Please design the toothed wheel that pushes 1.75 mm plastic filament into the printer's nozzle.

It sits on a stepper's 5 mm shaft. Measure from the motor's face and the shaft's axis. The shaft is 24 long, with a flat 2 from its axis that runs from 9 to 24. The filament's centreline passes 6 from the axis, at 9.5 from the face. A smooth roller, 4 wide and centred on the filament, presses it against the wheel with up to 75 N.

A fixed plate ends at 3 from the face and another begins at 16; the wheel turns between them. The motor runs on 0.17 N m, which is 28 N at the filament, and reverses often. The wheel must come off for cleaning. One per machine, 2,000 a year.

The diameter follows from the bite. The filament's near side is 6 - 0.875 = 5.125 from the axis. A tip radius of 5.55 sinks the teeth about 0.4 mm into the plastic, enough to push without cutting it through. Module 0.3 with 35 teeth gives that radius, and a tooth depth of 0.675 leaves room for the plastic between.

Free-cutting brass C360 is turned from bar, bored 5.02, and hobbed over its full length of 11 mm. On the shaft the wheel runs from 4.5 to 15.5, clear of both plates.

An M3 set screw bears on the shaft's flat, so reversing cannot turn the wheel on the shaft, and one key frees it once the plate in front is off. The screw's hole is centred 8.5 along the wheel and starts at 7, where the roller's track ends. A 3 mm long screw lies below the tooth tips.

The part in CadQuery (millimetres):

```python
"""Drive wheel. Module 0.3 teeth bite the filament; the set screw bears on the shaft's flat.
The shaft's axis is z; z = 0 is the wheel's end toward the motor, 4.5 from the motor's face."""

import math
import cadquery as cq

SHAFT_D = 5
WHEEL_MODULE = 0.3
WHEEL_TEETH = 35
WHEEL_L = 11
WHEEL_SCREW = 8.5
WHEEL_R = WHEEL_MODULE * (WHEEL_TEETH + 2) / 2

pitch, root = WHEEL_MODULE * WHEEL_TEETH / 2, WHEEL_R - 2.25 * WHEEL_MODULE
flank = [(root, 0.33), (pitch, 0.25), (WHEEL_R, 0.115)]  # radius, half the tooth in pitches
tooth = [(r, -w) for r, w in flank] + flank[::-1]
points = [
    (r * math.cos(a), r * math.sin(a))
    for k in range(WHEEL_TEETH)
    for r, w in tooth
    for a in [2 * math.pi * (k + w) / WHEEL_TEETH]
]

screw_hole = cq.Workplane("XZ", origin=(0, 0, WHEEL_SCREW)).circle(3 / 2).extrude(-6)
wheel = (
    cq.Workplane("XY")
    .polyline(points)
    .close()
    .extrude(WHEEL_L)
    .faces(">Z")
    .workplane(origin=(0, 0, 0))
    .hole(SHAFT_D + 0.02)
    .cut(screw_hole)
)

result = wheel
```
